To reload a resin gun, the user pulls two rods back by hand. The rods are joined by a steel yoke, and this part is the handle on its rear face.

Datum: the centre of the yoke's rear face.
- The yoke is 20 mm wide, 52 mm tall and 4.76 mm thick, with a 5.5 mm hole at the datum.
- Rod ends stand 5 mm out of it at 16.5 mm above and below, each with a nut 13 mm across flats and 4 mm high.
- With the rods fully forward, the gun's body comes to 10 mm ahead of the yoke's front face.
- Pull: up to 200 N, with two or three fingers.
- The gun's case leaves 50 mm behind the yoke.

Hands may be wet or sticky with resin. 50,000 a year.

Fingers need a rim to hook behind, and the nuts need room. So the knob starts as a narrow boss, 13 mm across, between the nuts, and flares over the rod ends to a rim 38 mm wide. The front of the rim stands 11 mm off the yoke, 6 mm clear of the rods.

I mould it in PA6, which takes knocks and needs no finish. It is cored from behind, so the flare and rim stay about 3 mm thick and cool evenly, and the mould parts at the rim. The whole knob is 14 mm long.

An M5 × 16 screw goes through the 3 mm floor and the yoke into a lock nut, and ends 8 mm ahead of the yoke. Its head sinks into the core. At 200 N it presses on the floor with 200 / 47 = 4.3 MPa, little for PA6; the flare is to be tested in bending.

The part in OpenSCAD (millimetres):

```openscad
// Knob.

$fn = 96;

SCREW_HOLE = 5.5;
KNOB_R = 19;
KNOB_L = 14;
KNOB_FLOOR = 3;

// Corners of the profile: [x, y] or [x, y, fillet radius]
KNOB_OUTSIDE = [[6.5, 0, 0.5], [6.8, 3.5, 5], [14.5, 10.5, 4], [KNOB_R - 0.1, 11, 1.2], [KNOB_R, KNOB_L - 1]];
KNOB_INSIDE = [[KNOB_R - 0.3, KNOB_L, 0.6], [14.5, KNOB_L, 4], [5.2, 6, 3], [5, KNOB_FLOOR, 0.2],
               [SCREW_HOLE / 2 + 0.05, KNOB_FLOOR], [SCREW_HOLE / 2, 0]];

function point(corner) = [corner[0], corner[1]];
function unit(v) = v / norm(v);

// Arc of radius r that rounds the corner p between its neighbours a and b
function fillet(a, p, b, r) =
    let (
        u = unit(a - p),
        v = unit(b - p),
        half = acos(u * v) / 2,
        centre = p + unit(u + v) * r / sin(half),
        from = p + u * r / tan(half) - centre,
        start = atan2(from[1], from[0]),
        sweep = sign(cross(-u, v)) * (180 - 2 * half),
        steps = ceil(abs(sweep) / 360 * $fn)
    )
    [for (i = [0 : steps])
        let (angle = start + sweep * i / steps)
        centre + r * [cos(angle), sin(angle)]];

module outline(corners) {
    n = len(corners);
    polygon([
        for (i = [0 : n - 1])
            let (
                c = corners[i],
                a = point(corners[(i + n - 1) % n]),
                b = point(corners[(i + 1) % n])
            )
            each len(c) > 2 ? fillet(a, point(c), b, c[2]) : [c]
    ]);
}

corners = concat(KNOB_OUTSIDE, KNOB_INSIDE);

rotate_extrude() outline(corners);
```
